Along each side of a rover's load deck a board is to screen the instruments from stones and spray, and to make the vehicle easy to see. Heights are from the deck's underside, lengths from its middle. Behind the board lie a 1,380 mm long aluminium box beam, from 4 to 54 mm up, and at each end a 30 mm square post centred at ±675 mm, which rises to at least 130 mm. Both have 2 mm walls and can be reached from outside only. The board must not hang below the deck, where the tyres rise. A person may lean on its upper edge with 100 N. Two for each vehicle make six a year.

Flat sheet is enough here, because the beam and the posts behind it do the stiffening. I cut 2 mm aluminium by laser to 1,380 x 130 mm, with its lower edge level with the deck's underside, and powder coat it yellow.

The edge that people lean on stands 76 mm above the beam. If 100 N spreads over 300 mm of length, the sheet bends there by 1 to 2 mm at 38 MPa, so no folded edge is needed. Between the posts the upper edge does stay springy.

Six 4.8 mm tapping screws hold the board, as only the outside can be reached. Four go into the beam at ±170 and ±500 mm, 29 mm up, at its mid-height. The other two go into the posts, 110 mm up, and keep the upper corners from flapping. The holes are 5.5 mm, which takes up small errors in the welded deck. Corners are rounded to 3 mm.

The model, in CadQuery:

```python
"""Side board. x runs along the deck from its middle; y is the height above the ground, with the deck's underside at y = 725; the back lies on the beam at z = 0."""

import cadquery as cq

BOTH = (1, -1)
CLEAR = {3: 3.4, 4: 4.5, 5: 5.5, 6: 6.6, 8: 9, 10: 11, 12: 13, 16: 17}
TUBE = 40
UPPER_RAIL_Z = 665
SPINE_Z = UPPER_RAIL_Z + TUBE / 2
DECK_Z = SPINE_Z + TUBE
DECK_L = 1380
DECK_T = 4
DECK_TOP = DECK_Z + DECK_T
RIM_TUBE = 30
RIM_HIGH = 50
RIM_Y = (DECK_L - RIM_TUBE) / 2
PANEL_T = 2
SIDE_BOARD_H = 130
SIDE_SCREW_Y = (-500, -170, 170, 500)
POST_SCREW_Z = 835

SIDE_SCREWS = [*[(y, DECK_TOP + RIM_HIGH / 2) for y in SIDE_SCREW_Y], *[(end * RIM_Y, POST_SCREW_Z) for end in BOTH]]

board = (
    cq.Workplane("XY")
    .center(0, DECK_Z + SIDE_BOARD_H / 2)
    .rect(DECK_L, SIDE_BOARD_H)
    .extrude(PANEL_T)
    .edges("|Z")
    .fillet(3)
)
screw_holes = cq.Workplane("XY").pushPoints(SIDE_SCREWS).circle(CLEAR[5] / 2).extrude(PANEL_T)

result = board.cut(screw_holes)
```
